A vacuum capacitor, 55 mm in diameter, 115 mm long and 0.78 kg, lies with its axis 33.5 mm above a 1.5 mm sheet floor. One piece must hold its drive end and take 31 A at 13.56 MHz from it to the floor. The end face has four M4 threads on a 40 mm circle and a 6 mm shaft in the middle, turned with 0.2 N·m. On the shaft's side there is 39 mm of free floor from that face; screws can come up through the floor from below. Indoor air, 5 to 40 °C; 300 a year.

Support and earth path are the same piece here, so I want a wide, short conductor: a 54 mm angle in 3 mm 5052 aluminium, laser cut, folded once and given a conversion coat that conducts.

- The capacitor's weight acts 57.5 mm out and gives 440 N·mm. On a 54 x 3 mm section that is 5.4 MPa, so knocks have ample margin.
- The top is a half circle round the capacitor's axis, which leaves no corner standing up beside live parts.
- A 16 mm hole clears the shaft; four 4.5 mm holes take the M4 screws.
- The foot turns toward the drive and is 38 mm long, inside the free floor. Four holes, at 18 and 31 mm and 36 mm apart across, take pressed-in M3 nuts, so the screws go in from below.
- The inside bend radius is 4 mm, more than the thickness, so the sheet doesn't crack.

The model, in build123d:

```python
"""Load bracket. Carries the load capacitor's drive end on x = 0 and earths it to the floor."""

import math
from build123d import *

T, BEND_R = 1.5, 1.5
CLEAR = {3: 3.4, 4: 4.5, 6: 6.5}
CLINCH = {3: 4.2, 4: 5.4}
LOAD = (-68, 35)
CAP_PCD = 40
PLATE_T = 3
SHAFT_HOLE = 16
BRACKET_W, BRACKET_FOOT, BRACKET_R = 54, 38, 4
BRACKET_SCREWS = [(x, y) for x in (18, 31) for y in (-18, 18)]
X = Vector(1, 0, 0)
Z = Vector(0, 0, 1)


def square(pitch, u=0, v=0):
    return [(u + a * pitch / 2, v + b * pitch / 2) for a in (-1, 1) for b in (-1, 1)]


CAP_SCREWS = square(CAP_PCD / math.sqrt(2))


def lip(corner, out, up, length, height, t=T, r=BEND_R):
    """A square bend and its leg; corner is the middle of the sharp outside edge."""
    with BuildPart() as bent:
        with BuildSketch(Plane(corner, x_dir=out, z_dir=out.cross(up))):
            with Locations((-r - t, r + t)):
                Circle(r + t)
                Circle(r, mode=Mode.SUBTRACT)
                Rectangle(r + t, r + t, align=(Align.MIN, Align.MAX), mode=Mode.INTERSECT)
            with Locations((0, r + t)):
                Rectangle(t, height - r - t, align=(Align.MAX, Align.MIN))
        extrude(amount=length / 2, both=True)
    return bent.part


bend = PLATE_T + BRACKET_R
with BuildPart() as bracket:
    with BuildSketch(Plane.YZ):
        with Locations((0, bend)):
            Rectangle(BRACKET_W, LOAD[1] - T - bend, align=(Align.CENTER, Align.MIN))
        with Locations((0, LOAD[1] - T)):
            Circle(BRACKET_W / 2)
            Circle(SHAFT_HOLE / 2, mode=Mode.SUBTRACT)
            with Locations(CAP_SCREWS):
                Circle(CLEAR[4] / 2, mode=Mode.SUBTRACT)
    extrude(amount=PLATE_T)
    split(bisect_by=Plane.XY.offset(bend))
    add(lip((0, 0, 0), -Z, X, BRACKET_W, BRACKET_FOOT, PLATE_T, BRACKET_R))
    with Locations(BRACKET_SCREWS):
        Hole(CLINCH[3] / 2)

result = bracket.part
```
